A gas spring pushes between two links of a robot with 34 to 48 kN, and each of its ends needs an eye; that makes 600 eyes a year. Seen from the pin's axis, the spring's end shoulder lies 64 mm away and carries an M20 stud, 22 mm long. The pin runs in a spherical bearing, 42 mm outside and 16 mm wide, centred in a fork with a 38 mm gap. The eye swings with every arm stroke, may tilt slightly, and must stay within 80 mm across. Oily dust surrounds it.

The load is always a push, so it runs from the spring's shoulder through the eye's end face into the bearing. The end face is 36 × 30 mm. Less the thread, it carries 48,000 / 766 = 63 MPa. The bearing seat sees 48,000 / (42 × 16) = 71 MPa. Both are low for 42CrMo4, which suits a part loaded at every stroke.

The eye is milled from bar, bored, tapped and blackened. Its 30 mm thickness leaves 4 mm on each side in the fork, so it can tilt. The head is rounded to 36 mm radius, with 15 mm of metal round the bore, and tapers to the end face.

The bearing is pressed in with 0.03 mm of interference against a shoulder with a 37 mm opening, which centres it in the thickness. The M20 thread is 26 mm deep, 4 mm more than the stud, so the spring seats on its shoulder. The drill's point stops 4 mm short of the bore.

CAD program (CadQuery, mm):

```python
"""Balancer eye."""

import cadquery as cq

TIGHT = 0.03
LEAD = 0.8  # lead-in chamfer
PITCH = 2.5
CORE = 17.5

EYE_R = 36
EYE_W = 30
EYE_L = 64
EYE_BEARING = (25, 42, 16)
SPRING_STUD = (20, 22)

eye = (
    cq.Workplane("XY")
    .moveTo(0, -EYE_R)
    .lineTo(EYE_R - 12, -EYE_R)
    .lineTo(EYE_L, -EYE_W / 2 - 3)
    .lineTo(EYE_L, EYE_W / 2 + 3)
    .lineTo(EYE_R - 12, EYE_R)
    .lineTo(0, EYE_R)
    .threePointArc((-EYE_R, 0), (0, -EYE_R))
    .close()
    .extrude(EYE_W)
    .edges("|Z")
    .filter(lambda e: abs(e.Center().x - (EYE_R - 12)) < 0.01)
    .fillet(EYE_R)
)

# bearing seat, with its shoulder and lead-in
eye = (
    eye.faces(">Z")
    .workplane(origin=(0, 0, 0))
    .cboreHole(EYE_BEARING[1] - 5, EYE_BEARING[1] - TIGHT, (EYE_W + EYE_BEARING[2]) / 2)
    .faces(">Z")
    .edges(cq.selectors.RadiusNthSelector(0))
    .chamfer(LEAD)
)

# tapped hole for the spring stud
depth = SPRING_STUD[1] + 4
drilled = depth + 3 * PITCH
stud_hole = (
    cq.Workplane("XY", origin=(EYE_L, 0, EYE_W / 2))
    .polyline([
        (0, 0),
        (0, SPRING_STUD[0] / 2),
        (-depth, SPRING_STUD[0] / 2),
        (-depth, CORE / 2),
        (-drilled, CORE / 2),
        (-drilled - 0.6 * CORE / 2, 0),
    ])
    .close()
    .revolve(360, (0, 0, 0), (1, 0, 0))
)

result = eye.cut(stud_hole)
```
